- Carries a fruit tray between two rails of a field cart; two of these hold each tray.
- The rails' facing sides are 475 mm apart. Each rail is 30 mm high, with an M6 cross bolt at mid-height.
- The tray's floor must rest 39 mm below those bolts. The tray is 420 mm wide and is lowered in from above by hand.
- Nothing may stand above the rails' tops, where hands and trays pass.
- A full tray weighs 4.5 kg, so each hanger takes 22 N, and three times that over ridges.
- Juice, rain and dust. Eight a year.

A strap bent into a wide U does the whole job: its floor carries the tray and its ends bolt to the rails. It's laser-cut from 4 mm 5052-H32, which bends well, 25 mm wide, with both ends turned up on a 5 mm inner radius.

Outside it measures 475 mm, to fit between the rails. The 6.6 mm holes sit 43 mm above its underside, which puts the tray's floor 39 mm below the bolts. The ends are 54 mm high and stop 4 mm under the rails' tops.

Treated as a simply supported strip with an even load, 66 N gives 66 x 475 / 8 = 3900 N mm on 25 x 4² / 6 = 67 mm³, or 59 MPa. Under a standing tray it sags about 3 mm at most, which does no harm here.

CAD program (build123d, mm):

```python
"""Tray hanger. Its underside is z = 0, and x = 0 is midway between the rails; BEAM_TOP, DECK, RAIL_MID and TRAY_FLOOR are heights above the ground."""

from collections import namedtuple
from build123d import *

BEAM_TOP = 716
PLATE = 8
STRIP = 4
STRIP_R = 5  # inner radius of the bends
DECK = BEAM_TOP + PLATE  # the rails stand on this level
RAIL = 30
RAIL_MID = DECK + RAIL / 2
SIDE_RAIL_X = 505
BAY = SIDE_RAIL_X - RAIL  # between the rails' facing sides
HANGER_W = 25
HANGER_H = 54
TRAY_FLOOR = 700
PITCH = {3: 0.5, 4: 0.7, 5: 0.8, 6: 1, 8: 1.25, 10: 1.5}
CLEAR = {3: 3.4, 4: 4.5, 5: 5.5, 6: 6.6, 8: 9}
RIGHT = (1, 0, 0)
ON_FLOOR = (Align.CENTER, Align.CENTER, Align.MIN)


def outline(*corners):
    """A sketch through corners (x, y), or (x, y, radius) where they are rounded."""
    with BuildSketch() as flat:
        Polygon(*[c[:2] for c in corners], align=None)
        for x, y, r in [c for c in corners if len(c) > 2]:
            fillet(flat.vertices().sort_by_distance((x, y, 0))[0], r)
    return flat.sketch


Holes = namedtuple("Holes", "spots along d depth kind", defaults=["plain"])


def drill(sets):
    """Cuts sets of holes in the piece that is being built. Under a blind thread the core hole goes on for three pitches."""
    for holes in sets:
        with Locations(*[Plane(spot, z_dir=holes.along).location for spot in holes.spots]):
            Cylinder(holes.d / 2, holes.depth, align=ON_FLOOR, mode=Mode.SUBTRACT)
            if holes.kind == "tapped":
                Cylinder((holes.d - PITCH[holes.d]) / 2, holes.depth + 3 * PITCH[holes.d], align=ON_FLOOR, mode=Mode.SUBTRACT)


HANGER_BOLT_Z = RAIL_MID - TRAY_FLOOR + STRIP

x, t = BAY / 2, STRIP
section = outline((-x, HANGER_H), (-x, 0, STRIP_R + t), (x, 0, STRIP_R + t), (x, HANGER_H), (x - t, HANGER_H), (x - t, t, STRIP_R), (t - x, t, STRIP_R), (t - x, HANGER_H))
with BuildPart() as piece:
    extrude(Plane.XZ * section, amount=HANGER_W / 2, both=True)
    drill([Holes([(-x, 0, HANGER_BOLT_Z)], RIGHT, CLEAR[6], BAY)])

result = piece.part
```
